A robot joint's strain wave reducer needs its rigid, inward-toothed output gear. Take the face that seats on the bearing's inner ring as zero, and count toward the output.

- Mating gear: flexible, 200 double-arc teeth of module 0.177, 0.273 mm thick on a 35.4 mm pitch circle, with 13 degree flanks, tips 0.109 mm above that circle and roots 0.165 mm below it. Two opposite lobes push it out by 0.15 mm. It is backed from −0.2 to 6 mm, and only there may it mesh. Its teeth begin at −3 mm and reach almost 36 mm across.
- Inner ring: a 38 mm pilot, 3 mm deep, whose first 1.6 mm is a taper that squeezes a 38 x 0.6 mm O-ring.
- Output cover: clamps the far face, and centres on this gear with a 50 mm skirt 2.5 mm deep. A 37.5 x 0.6 mm O-ring seals that face.
- Twelve M3 screws pass on a 44 mm circle, 30 degrees apart.
- Torque reverses at 28 N m, with 54 N m at worst.
- Yearly need: 3,000.

Two teeth more than the mating gear gives 202, on a pitch circle of 35.4 + 2 x 0.15 = 35.7 mm. They have the same double-arc form as the mating teeth.

Pearlitic ductile iron, GJS-600, broaches cleanly, runs well against steel and bears the reversing load at the roots. The gear is turned from cast bar, drilled and broached right through. Its face and pilots are then ground true to the teeth, because a gear off centre would mesh deeper at one lobe than at the other.

The body is 6 mm wide, the length over which the mating teeth are backed. The spigot is bored to 36.3 mm, which keeps it about 0.2 mm clear of the unbacked teeth. It is 2.8 mm long: past the taper and its own chamfer, 0.9 mm bears in the pilot. The far face has a round-bottomed groove, 0.45 mm deep, for the O-ring.

CAD program (FreeCAD, mm):

```python
"""Circular spline. z = 0 is the face that seats on the inner ring."""

import math
import FreeCAD as App
import Part
from FreeCAD import Vector

MODULE = 0.177  # leaves a rim of 0.53 between the flexspline's roots and its bore
FLEX_TEETH = 200
RING_TEETH = FLEX_TEETH + 2
WAVE = 0.15  # how far the cam pushes the teeth out over the balls, so that the mouth stands out by one module
FLANK_ANGLE = 13
TOOTH_T = 0.273  # on the pitch circle
DEDENDUM = 0.165  # leaves 0.03 under the tips at the mouth, and a root radius of 0.13
FLEX_PITCH_D = MODULE * FLEX_TEETH
RING_PITCH_D = FLEX_PITCH_D + 2 * WAVE
ARC_RISE = math.tan(math.radians(45 - FLANK_ANGLE / 2))  # of an arc that joins two flanks, over half its chord
ADDENDUM = ARC_RISE * TOOTH_T / 2
TOPPING = 0.02  # a side on the blanks, which the broaches take off the tips
RING_BLANK_D = RING_PITCH_D - 2 * (ADDENDUM + TOPPING)
PILOT_PLAY = 0.006  # off the male part, which is ground to match its H6 bore, 0.01 at most: the cam then lies within 0.015 of the circular spline's axis
EDGE = 0.3
LEAD_IN = 0.5
BOLT_HOLE = 3.5
OUTPUT_PCD = 44
OUTPUT_HOLES = 12
OUTPUT_ANGLE = 180 / OUTPUT_HOLES
FACE_ORING = 37.5  # bore
SMALL_CORD = 0.6
SMALL_GROOVE_W = 1  # round-bottomed, from a ball mill
SMALL_GROOVE_DEPTH = 0.45
SPIGOT_D = 38
SPLINE_D = 50
SPLINE_W = 6
SPIGOT_L = 2.8  # reaches past the O-ring's taper into the ground pilot
SPIGOT_BORE = 36.3  # clear of the teeth, which mesh only where the flexible bearing backs them
TOOTH_EDGE = 0.35


def chamfered(*corners):
    """An outline of (r, z) points from corners (r, z) or (r, z, chamfer)."""
    points = []
    for before, corner, after in zip(corners[-1:] + corners[:-1], corners, corners[1:] + corners[:1]):
        here = Vector(corner[0], 0, corner[1])
        if len(corner) == 2:
            points.append(here)
        else:
            points += [here + (Vector(other[0], 0, other[1]) - here).normalize() * corner[2] for other in (before, after)]
    return points


def polar(radius, degrees, z=0):
    return Vector(radius * math.cos(math.radians(degrees)), radius * math.sin(math.radians(degrees)), z)


def teeth_outline(teeth, pitch_d, out, first):
    """The wire round a spline's teeth. They point outward (out = 1) or inward (-1), and one lies first pitches from +x."""
    pitch, lean = math.pi * pitch_d / teeth, math.tan(math.radians(FLANK_ANGLE))
    flank = (DEDENDUM - ARC_RISE * (pitch - TOOTH_T) / 2) / (1 - ARC_RISE * lean)
    half, foot = TOOTH_T / 2, TOOTH_T / 2 + flank * lean
    tooth = [(-half, 0), (0, ADDENDUM), (half, 0), (foot, -flank), (pitch / 2, -DEDENDUM), (pitch - foot, -flank), (pitch - half, 0)]  # along the pitch circle, and up
    edges = []
    for k in range(teeth):
        p = [polar(pitch_d / 2 + out * up, 360 / teeth * (k + first + along / pitch)) for along, up in tooth]
        edges += [Part.Arc(*p[:3]).toShape(), Part.LineSegment(*p[2:4]).toShape(), Part.Arc(*p[3:6]).toShape(), Part.LineSegment(*p[5:]).toShape()]
    return Part.Wire(edges)


def ring_teeth_outline():
    return teeth_outline(RING_TEETH, RING_PITCH_D, -1, 0.5)


outside, spigot, bore = (SPLINE_D - PILOT_PLAY) / 2, (SPIGOT_D - PILOT_PLAY) / 2, RING_BLANK_D / 2
profile = chamfered(
    (bore, (SPIGOT_BORE - RING_BLANK_D) / 2), (SPIGOT_BORE / 2, 0), (SPIGOT_BORE / 2, -SPIGOT_L, EDGE), (spigot, -SPIGOT_L, EDGE), (spigot, 0),
    (outside, 0, EDGE), (outside, SPLINE_W, LEAD_IN), (bore, SPLINE_W, TOOTH_EDGE))
spline = Part.Face(Part.makePolygon(profile + profile[:1])).revolve(Vector(0, 0, 0), Vector(0, 0, 1), 360)
groove = Part.makeTorus((FACE_ORING + SMALL_CORD) / 2, SMALL_GROOVE_W / 2, Vector(0, 0, SPLINE_W - SMALL_GROOVE_DEPTH + SMALL_GROOVE_W / 2))
spline = spline.cut(groove)
for k in range(OUTPUT_HOLES):
    spline = spline.cut(Part.makeCylinder(BOLT_HOLE / 2, SPLINE_W + 2, polar(OUTPUT_PCD / 2, OUTPUT_ANGLE + k * 360 / OUTPUT_HOLES, -1)))
spline = spline.cut(Part.Face(ring_teeth_outline()).extrude(Vector(0, 0, SPLINE_W)))

result = spline
Part.show(result)
```
